This is the face of a toy puppy: the front shell of a head that a child turns and tilts on a ball.

- Positions count from the centre of the neck's ball, 45 mm across. The back shell meets the face in an upright plane 4.5 mm behind it.
- A foam ring, 49.5 mm across and 3 mm thick, lies from 4.8 to 1.8 mm below the centre.
- Two oval eye cups, 26.8 x 23.6 mm and tilted 12 degrees, sit 26 mm to each side and 46 mm up. Behind them a 67 x 41 mm board stands 18.5 mm forward.
- The nose, 17 mm wide, has its back 57.5 mm forward and 25 mm up.
- An 18 mm copper foil must sense a finger through the forehead.
- The ears' 1.2 mm anchors lie in the seam, 27.5 mm out and 86 mm up, leaning 31 degrees, and take a 90 N pull.
- It must survive drops. 100,000 a year.

Everything that mounts in the face comes in from behind, except the nose, so I shape the shell to draw straight forwards and backwards. It is tough ABS, injection moulded with a 1.9 mm wall; drops are to be tested.

The ball must enter from the seam. Its seat is therefore a hemisphere of 22.7 mm radius that runs out to the seam without an undercut, and the foam ring's rebate does the same. Ribs carry the seat.

Six bosses take screws through the back shell, so the face shows none. Four more hold eyes and board together. The eye openings have 0.15 mm of clearance. The nose sits in a pocket, screwed from inside. A flat pad behind the forehead takes the foil.

At the seam a tongue 1.2 mm long lines up the two shells. Notches there take half of each ear anchor's thickness, and ribs support it. A smile 0.9 mm deep is moulded into the muzzle.

The part in build123d (millimetres):

```python
"""Head front. The centre of the neck's ball is at (0, 12.5, 131); the face looks toward -y, and z is up."""

import math
from bisect import bisect
from collections import namedtuple
from functools import cache
from itertools import accumulate
from build123d import *

X, Y, Z = Vector(1, 0, 0), Vector(0, 1, 0), Vector(0, 0, 1)
SIDES = (1, -1)
SUB = Mode.SUBTRACT
WALL = 1.9
DRAFT, SHUT_OFF = 0.7, 3  # of walls; of a window's edges, along which core and cavity shut on each other
LIP = 1.2  # tongue at the seams
PLAY = 0.2
PILOT = 1.85
CLEAR = 2.6
BOSS = 5
NECK_Y = 12.5
NECK_Z = 131
NECK_TURN = 20
Skin = namedtuple("Skin", "lumps centre pull spokes steps creases draft", defaults=((), 1.2))
HEAD_SEAM = 17
SMILE, CREASE_FROM, CREASE_DEPTH, CREASE_WIDTH = ((0, 143), (3, 142), (7, 141.5), (12, 143), (16, 146)), -32, 0.9, 1.8  # x and z
HEAD = Skin(((0, 19, 178, 48, 46, 46, 2.2, 0, 0),  # skull
             (0, 15, 152, 47, 44, 30, 2.5, 3, 14),  # jaw
             (22, -7, 148, 21, 20, 20, 2, 0, 10), (-22, -7, 148, 21, 20, 20, 2, 0, 10),  # cheeks
             (0, -31, 152, 17, 23, 13, 2.3, 4, 24),  # muzzle
             (0, -27, 138, 17, 24, 9.5, 2.2, -14, 8)),  # chin
            (0, HEAD_SEAM, 156), "y", 72, 42, SMILE)
NOSE_BACK, NOSE_Z = -45, 156
NOSE_GATE = Vector(4.4, NOSE_BACK, 157)  # a hole in the face clears it
NOSE = Skin(((0, NOSE_BACK, 157, 8.5, 10.5, 5, 2.3, 0, 0), (0, NOSE_BACK, 155, 5, 10.5, 4, 2.2, 0, 4)), (0, NOSE_BACK, NOSE_Z), "y", 24, 10)
HEAD_SCREWS = tuple((s * x, z, past) for s in SIDES for x, z, past in ((12, 208, 17), (39.5, 187, 6), (33, 135, 14)))
EYE = (26, 177)
EYE_SIZE = (13.4, 11.8)
EYE_TILT = 12
EYE_BACK = -6
EYE_WALL = 1.5
EYE_SCREW = 17
FOIL_RISE = 27
HEAD_FLOOR, SOCKET_RIB, SOCKET_TOP = 128.6, 1.1, 142
STOP_WEBS = (SOCKET_TOP, 136)
STOP_WEB_END = 26
ANCHOR, ANCHOR_LEAN, ANCHOR_T, ANCHOR_HALF = (27.5, 217.2), 31, 1.2, 9
BALL_R = 22.5
NECK_LUG = (4, 25)
WASHER_D = 49.5
WASHER_T = 3
WASHER_Z = 126.2


def across(axis, at=0.0):
    """The plane square to an axis whose own x and y are (y, z), (x, z) or (x, y)."""
    return {"x": Plane.YZ.offset(at), "y": Plane.XZ.offset(-at), "z": Plane.XY.offset(at)}[axis]


def spot(axis, u, v, at):
    return across(axis, at).from_local_coords((u, v, 0))


def peg(start, way, d, length, draft=DRAFT):
    """A round boss, pin or hole of diameter d at its start, narrowing by the draft (negative: widening)."""
    plane, end = Plane(Vector(start), z_dir=way), d / 2 - length * math.tan(math.radians(draft))
    return Solid.make_cone(d / 2, end, length, plane) if draft else Solid.make_cylinder(d / 2, length, plane)


def outline(points, r=0.0, grow=0.0):
    """A polygon with corners of radius r, or of a point's own third number, grown outward."""
    p = [Vector(q[0], q[1]) for q in points]
    hand = math.copysign(1, sum(a.cross(b).Z for a, b in zip(p, p[1:] + p[:1])))
    corners = []
    for k, q in enumerate(points):
        a, b = (p[k] - p[k - 1]).normalized(), (p[(k + 1) % len(p)] - p[k]).normalized()
        turn = math.atan2(a.cross(b).Z, a.dot(b))
        tip = p[k] + (a + b).cross(Z) * (hand * grow / (1 + a.dot(b)))
        radius = q[2] if len(q) > 2 else r
        radius = radius and max(radius + grow * math.copysign(1, turn * hand), 0.1)
        back = radius * math.tan(abs(turn) / 2)
        corners.append((tip - a * back, tip + (b - a).normalized() * (radius / math.cos(turn / 2) - radius), tip + b * back))
    edges = []
    for (a, m, b), (c, _, _) in zip(corners, corners[1:] + corners[:1]):
        edges += [Edge.make_three_point_arc(a, m, b)] if (a - b).length > 1e-6 else []
        edges += [Edge.make_line(b, c)] if (c - b).length > 1e-6 else []
    return Wire(edges)


def prism(axis, points, start, end, r=0.0, draft=DRAFT, grow=0.0):
    """A pad, rib or pocket along an axis, with its outline at start and narrowing toward end by the draft."""
    first, last = across(axis, start), across(axis, end)
    if not draft:
        return Solid.extrude(Face(first * outline(points, r, grow)), last.origin - first.origin)
    return Solid.make_loft([first * outline(points, r, grow), last * outline(points, r, grow - abs(end - start) * math.tan(math.radians(draft)))], ruled=True)


def rect(u0, u1, v0, v1):
    return (u0, v0), (u1, v0), (u1, v1), (u0, v1)


def around(u, v, wide, high):
    return rect(u - wide / 2, u + wide / 2, v - high / 2, v + high / 2)


def polar(r, degrees):
    return r * math.cos(math.radians(degrees)), r * math.sin(math.radians(degrees))


def paired(half):
    """A symmetric outline from its +u half."""
    return (*half, *((-u, *rest) for u, *rest in reversed(half) if u))


def curve(points, kink=0.0):
    """A smooth closed curve through points, in four arcs."""
    n, p = len(points) // 4, list(points) * 2
    way = lambda k, lean=0.0: ((p[k + 1] - p[k - 1]) * 8 - (p[k + 2] - p[k - 2])) / 12 + (p[k + 1] + p[k - 1] - p[k] * 2) * lean
    return Wire([Edge.make_spline(p[k:k + n + 1], [way(k, kink), way(k + n)], parameters=list(range(n + 1)), scale=False) for k in range(0, 4 * n, n)])


def lofted(rings):
    """A solid through rings of points; the faint kink in the last ring makes the loft pair them point for point."""
    return Solid.make_loft([*map(curve, rings[:-1]), curve(rings[-1], 0.05)])


@cache
def clay(skin, creased=False):
    """How far a point lies outside the blended lumps of a skin."""
    lumps = [(*lump[:7], *polar(1, lump[7]), lump[8]) for lump in skin.lumps]

    def height(x, y, z):
        whole = None
        for cx, cy, cz, a, b, c, n, cos, sin, blend in lumps:
            u, v, w = abs(x - cx) / a + 1e-9, abs((y - cy) * cos + (z - cz) * sin) / b, abs((z - cz) * cos - (y - cy) * sin) / c
            m = (u ** n + v ** n + w ** n) ** (1 / n)
            d = (m - 1) / math.hypot((u / m) ** (n - 1) / a, (v / m) ** (n - 1) / b, (w / m) ** (n - 1) / c)
            if whole is None:
                whole = d
            elif blend > 0:
                whole = min(whole, d) - max(blend - abs(whole - d), 0) ** 3 / (6 * blend ** 2)
            else:
                whole = max(whole, -d) + max(-blend - abs(whole + d), 0) ** 3 / (6 * blend ** 2)
        if creased and skin.creases and y < CREASE_FROM:
            whole += CREASE_DEPTH * math.exp(-(min(off_line(abs(x), z, a, b) for a, b in zip(skin.creases, skin.creases[1:])) / CREASE_WIDTH) ** 2)
        return whole

    return height


def off_line(u, v, a, b):
    du, dv = b[0] - a[0], b[1] - a[1]
    t = min(max(((u - a[0]) * du + (v - a[1]) * dv) / (du * du + dv * dv), 0), 1)
    return math.hypot(u - a[0] - t * du, v - a[1] - t * dv)


def reach(skin, start, way, depth=0.0, guess=10.0):
    """The distance from start, along way, to the surface that lies depth under a skin."""
    height, (x, y, z), (i, j, k) = clay(skin, not depth), start, way
    t, before, slope = guess, None, 1.0
    for _ in range(60):
        d = height(x + i * t, y + j * t, z + k * t) + depth
        if abs(d) < 0.002:
            break
        if before:
            slope = min(max((d - before[1]) / (t - before[0]), 0.15), 3)
        before, t = (t, d), t - min(max(d / slope, -4), 4)
    return t


@cache
def spokes(skin):
    """Directions in the seam's plane at even steps along the rim, closer where it turns, with the slope that gives each its draft."""
    plane, count = across(skin.pull), 360
    ways = [plane.y_dir.rotate(Axis((0, 0, 0), plane.z_dir), k) for k in range(count + 1)]
    rim = [way * reach(skin, skin.centre, way) for way in ways]
    sides = [b - a for a, b in zip(rim, rim[1:])]
    run = [0, *accumulate(side.length + 0.06 * (side.get_angle(sides[k - 1]) + side.get_angle(sides[(k + 1) % count])) for k, side in enumerate(sides))]
    out = []
    for n in range(skin.spokes):
        k = bisect(run, s := run[-1] * n / skin.spokes) - 1
        way = (rim[k] + sides[k] * ((s - run[k]) / (run[k + 1] - run[k]))).normalized()
        out.append((way, math.tan(math.radians(skin.draft)) / max(way.cross(sides[k].normalized()).length, 0.25)))
    return out


@cache
def profiles(skin, depth):
    """For each side of the seam and each spoke, (radius, height) from the rim to the crown; drafted, and meeting on one rim."""
    pull, out = {"x": X, "y": Y}[skin.pull], {1: [], -1: []}
    for way, slope in spokes(skin):
        rim = reach(skin, skin.centre, way, depth)
        for side in SIDES:
            top, t, row = reach(skin, skin.centre, pull * side, depth, 20), rim, []
            for k in range(skin.steps):
                c, s = polar(1, 89.3 * (1 - (1 - k / (skin.steps - 1)) ** 1.25))
                c, s = (v / math.hypot(rim * c, top * s) for v in (rim * c, top * s))
                t = reach(skin, skin.centre, way * c + pull * (side * s), depth, t)
                row.append([t * c, t * s])
            for upper, lower in zip(row[::-1], row[-2::-1]):
                lower[0] = max(lower[0], upper[0] + slope * max(upper[1] - lower[1], 0))
            out[side].append(row)
        rim = max(out[side][-1][0][0] for side in SIDES)
        for side in SIDES:
            short = rim - out[side][-1][0][0]
            for k, point in enumerate(out[side][-1]):
                point[0] += short * max(1 - 1.6 * k / skin.steps, 0) ** 2
    return out


@cache
def half(skin, side, depth=0.0):
    """The solid on one side of the seam, lofted through rings; under the skin it is the room, which runs on past the seam."""
    centre, pull = Vector(skin.centre), {"x": X, "y": Y}[skin.pull] * side
    rows = list(zip(spokes(skin), profiles(skin, depth)[side]))
    rings = [[centre + way * row[k][0] + pull * row[k][1] for (way, _), row in rows] for k in range(skin.steps)]
    if depth:
        rings.insert(0, [centre + way * (row[0][0] + 2 * slope) - pull * 2 for (way, slope), row in rows])
    middle = sum(rings[-1], Vector()) / skin.spokes
    normal = sum(((a - middle).cross(b - middle) for a, b in zip(rings[-1], rings[-1][1:] + rings[-1][:1])), Vector()).normalized()
    rings[-1] = [p - normal * (p - middle).dot(normal) for p in rings[-1]]
    return lofted(rings)


def seam_band(skin, side, share, start, end):
    """A slice inside the rim, share of the way through the wall, from start to end along that side's pull."""
    pull = {"x": X, "y": Y}[skin.pull] * side
    rim = [Vector(skin.centre) + way * (a[0][0] + share * (b[0][0] - a[0][0])) + pull * start for (way, _), a, b in zip(spokes(skin), profiles(skin, 0.0)[side], profiles(skin, WALL)[side])]
    return Solid.extrude(Face(curve(rim)), pull * (end - start))


def tongue(skin, side):
    return seam_band(skin, side, 0.53, -LIP, 0)


def meetings(skin, screws, way):
    """Where each pair of bosses meets; the screws travel along way."""
    axis = "xy".index(skin.pull)
    return [spot(skin.pull, u, v, skin.centre[axis]) + way * past for u, v, past in screws]


def pilot_bosses(points, way, length=60):
    return [peg(p, way, BOSS, length, -DRAFT) for p in points]


def pilot(start, way, depth):
    return peg(Vector(start) - way * 0.5, way, PILOT, depth + 0.5, 0.6)


def pilots(skins, points, way):
    """Pilot holes, cored toward the wall."""
    return [pilot(p, way, min(max(reach(s, p, way, WALL + 0.3) for s in skins if clay(s)(*p) < 0), 11)) for p in points]


def room(bodies, less=(), more=()):
    """The hollow of a shell: its bosses, ribs and pads are what is taken from it."""
    with BuildPart() as hollow:
        add([*bodies, *more], clean=False)
        if less:
            add(list(less), mode=SUB, clean=False)
    return hollow.part


def oval(centre, size, tilt=0.0, power=2.0, count=24):
    ring = [[math.copysign(abs(v) ** (2 / power), v) * s for v, s in zip(polar(1, 360 * k / count), size)] for k in range(count)]
    c, s = polar(1, tilt)
    return [(centre[0] + u * c - v * s, centre[1] + u * s + v * c) for u, v in ring]


def oval_prism(centre, size, start, end, grow=0.0, tilt=0.0, power=2.0, draft=DRAFT):
    """Along y, narrowing toward end by the draft."""
    less = abs(end - start) * math.tan(math.radians(draft))
    return lofted([[Vector(u, y, v) for u, v in oval(centre, [s + g for s in size], tilt, power)] for y, g in ((start, grow), (end, grow - less))])


NECK, HEAD_BOSSES = Vector(0, NECK_Y, NECK_Z), meetings(HEAD, HEAD_SCREWS, -Y)
EYE_SEATS = [Vector(s * EYE[0], EYE_BACK - EYE_WALL, EYE[1] + t * EYE_SCREW) for s in SIDES for t in SIDES]
FOIL_WAY = Vector(0, *polar(1, 180 - FOIL_RISE))
FOIL_AT = Vector(HEAD.lumps[0][:3]) + FOIL_WAY * (reach(HEAD, HEAD.lumps[0][:3], FOIL_WAY, WALL, 40) - 1.3)


def by_anchor(side, points):
    c, s = polar(1, -ANCHOR_LEAN)
    return [(side * (ANCHOR[0] + u * c - v * s), ANCHOR[1] + u * s + v * c) for u, v in points]


def socket_ribs(side):
    """They bear on the neck's ball. In the back shell, side 1, they also stop a lug on the ball, and webs tie them to the skull."""
    stop, start = Vector(NECK_LUG).rotate(Axis.Z, -NECK_TURN).X + 0.1, NECK_Y + side * 15
    bearers = [rect(s * stop, s * (stop + SOCKET_RIB), 120, SOCKET_TOP) for s in SIDES]
    webs = [rect(s * (stop + SOCKET_RIB / 2), s * STOP_WEB_END, z - SOCKET_RIB, z) for s in SIDES for z in STOP_WEBS if side > 0]
    return [prism("y", section, start, start + side * 55, draft=-0.55) for section in bearers + webs]


def head_inserts(side):
    """The floor round the neck, the ribs that bear on its ball, and the ribs that pinch the ears' anchors."""
    floor = prism("y", rect(-28, 28, 110, HEAD_FLOOR), HEAD_SEAM, HEAD_SEAM + side * 70, draft=-0.55)
    ribs = [prism("y", by_anchor(s, around(u, -3, 1.2, 12)), HEAD_SEAM + side * (ANCHOR_T / 2 + 0.1), HEAD_SEAM + side * 40, draft=-0.55) for s in SIDES for u in (-6, 6)]
    return [floor, *socket_ribs(side), *ribs]


def neck_socket(side):
    """The ball's seat and the friction washer's rebate; in the face both run out straight to the seam."""
    r, wide, foot, run = BALL_R + PLAY, WASHER_D / 2 + 0.1, WASHER_Z - 1, HEAD_SEAM + 3 - NECK_Y
    ball = Solid.make_sphere(r, Plane(NECK, z_dir=Y), angle2=0 if side < 0 else 90)
    rebate = peg((0, NECK_Y, foot), Z, 2 * wide, WASHER_T + 2, 0)
    wedge = prism("y", rect(-30, 30, WASHER_Z, WASHER_Z + WASHER_T + 0.1), NECK_Y + side * (wide + 1), HEAD_SEAM - 3 * side, draft=-0.55)
    if side > 0:
        return [ball, rebate & wedge]
    mouth = prism("z", paired(((wide, NECK_Y), (wide + 0.1, NECK_Y + run))), foot, foot + WASHER_T + 2, draft=0)
    return [ball, peg(NECK, Y, 2 * r, run, -SHUT_OFF), rebate.fuse(mouth) & wedge]


def head_notches(side):
    """For the ears' anchors."""
    return [prism("y", by_anchor(s, around(0, -1, 2 * (ANCHOR_HALF + PLAY), 5)), HEAD_SEAM - 3 * side, HEAD_SEAM + side * (ANCHOR_T / 2 + 0.1), draft=0) for s in SIDES]


def eye_opening(side, grow=0.15):
    return oval_prism((side * EYE[0], EYE[1]), EYE_SIZE, EYE_BACK, -32, grow, side * EYE_TILT)


def nose_pocket(grow, start):
    rim = [Vector(NOSE.centre) + way * (row[0][0] + grow) + Y * (start - NOSE_BACK) for (way, _), row in zip(spokes(NOSE), profiles(NOSE, 0.0)[-1])]
    return lofted([rim, [p - Y * 16 + way * 0.3 for p, (way, _) in zip(rim, spokes(NOSE))]])


with BuildPart() as front:
    add([half(HEAD, -1), tongue(HEAD, -1)], clean=False)
    fittings = [*pilot_bosses(HEAD_BOSSES + EYE_SEATS, -Y), nose_pocket(1.6, NOSE_BACK + 1.6), peg(FOIL_AT, FOIL_WAY, 40, 10, 0)]
    add(room([half(HEAD, -1, WALL)], fittings + head_inserts(-1)), mode=SUB, clean=False)
    add([*map(eye_opening, SIDES), nose_pocket(0.15, NOSE_BACK), *head_notches(-1)], mode=SUB, clean=False)
    add(room(neck_socket(-1)), mode=SUB, clean=False)
    add([*pilots([HEAD], HEAD_BOSSES + EYE_SEATS, -Y), *(peg(p - Y, Y, CLEAR, 4, 0) for p in (Vector(NOSE.centre), NOSE_GATE))], mode=SUB, clean=False)

result = front.part
```
